A finger presses this button in the front of a small switch pusher, and it works a side-push switch on the circuit board behind. Depths run from the housing's outer face: the wall is 1.3 mm thick with a 13.2 mm hole, and behind it a guide of 14.8 mm bore reaches to 3.2 mm, with a 2.4 mm gap on one side. The switch's stem, centred within 0.7 mm of the button's axis, begins at 2.95 mm, clicks after 0.25 mm with 4 N and bottoms after 0.5 mm; the board's edge, also near the axis, lies at 3.35 mm. The button must not fall out, spin or crush the switch. Dry rooms; 200,000 a year.

The switch bottoms at 3.45 mm and the board's edge lies at 3.35 mm, so the board can serve as the stop. A pip in the middle of the back, 3.2 mm across and 0.45 mm high, is wide enough to meet both. It starts 0.1 mm from the stem, makes the click at 0.35 mm of travel and lands on the board at 0.5 mm, with 0.1 mm of the switch's stroke unused.

The cap is 12.8 mm across, which leaves 0.2 mm all round in the hole. A flange of 14.4 mm, 1.1 mm thick, cannot pass the hole and runs in the guide. A 2 mm wide key on the flange sits in the guide's gap and stops the button from spinning.

It is injection moulded in ABS in a simple two-part mould. The face is dished by 0.45 mm for the fingertip.

The part in OpenSCAD (millimetres):

```openscad
// Button. Along z, with its face on z = 0.

$fn = 96;

WALL = 1.3;
LEAD_IN = 0.3;
BUTTON_D = 12.8;
BUTTON_DISH = 0.45;
BUTTON_FLANGE_D = 14.4;
BUTTON_FLANGE = 1.1;
BUTTON_PIP = [3.2, 0.45];  // diameter and height; it presses the switch, and then lands on the board's edge beside it
BUTTON_KEY = [1.2, 2.0];  // length and width; it keeps the button from spinning
BUTTON_FILLET = 0.2;

rim = BUTTON_D / 2 - LEAD_IN;
back = WALL + BUTTON_FLANGE;

// Points on an arc, from angle a to angle b.
function arc(centre, r, a, b, steps) = [
    for (i = [0 : steps])
        let (t = a + (b - a) * i / steps)
            centre + r * [cos(t), sin(t)]
];

module profile() {
    dish_r = (rim * rim + BUTTON_DISH * BUTTON_DISH) / (2 * BUTTON_DISH);
    dish_angle = asin(rim / dish_r);
    dish_steps = 16;

    polygon(concat(
        [for (i = [0 : dish_steps - 1])
            let (t = dish_angle * i / dish_steps)
                [dish_r * sin(t), BUTTON_DISH - dish_r * (1 - cos(t))]],
        [[rim, 0]],
        arc([BUTTON_D / 2 - BUTTON_FILLET, BUTTON_FILLET], BUTTON_FILLET, -90, 0, 12),
        [
            [BUTTON_D / 2, WALL],
            [BUTTON_FLANGE_D / 2, WALL],
            [BUTTON_FLANGE_D / 2, back],
            [0, back]
        ]
    ));
}

module button() {
    union() {
        rotate_extrude()
            profile();

        // Key
        translate([-BUTTON_FLANGE_D / 2 - BUTTON_KEY[0], -BUTTON_KEY[1] / 2, WALL])
            cube([BUTTON_FLANGE_D / 2 + BUTTON_KEY[0], BUTTON_KEY[1], BUTTON_FLANGE]);

        // Pip, rooted in the flange
        translate([0, 0, WALL])
            cylinder(d = BUTTON_PIP[0], h = BUTTON_FLANGE + BUTTON_PIP[1]);
    }
}

button();
```
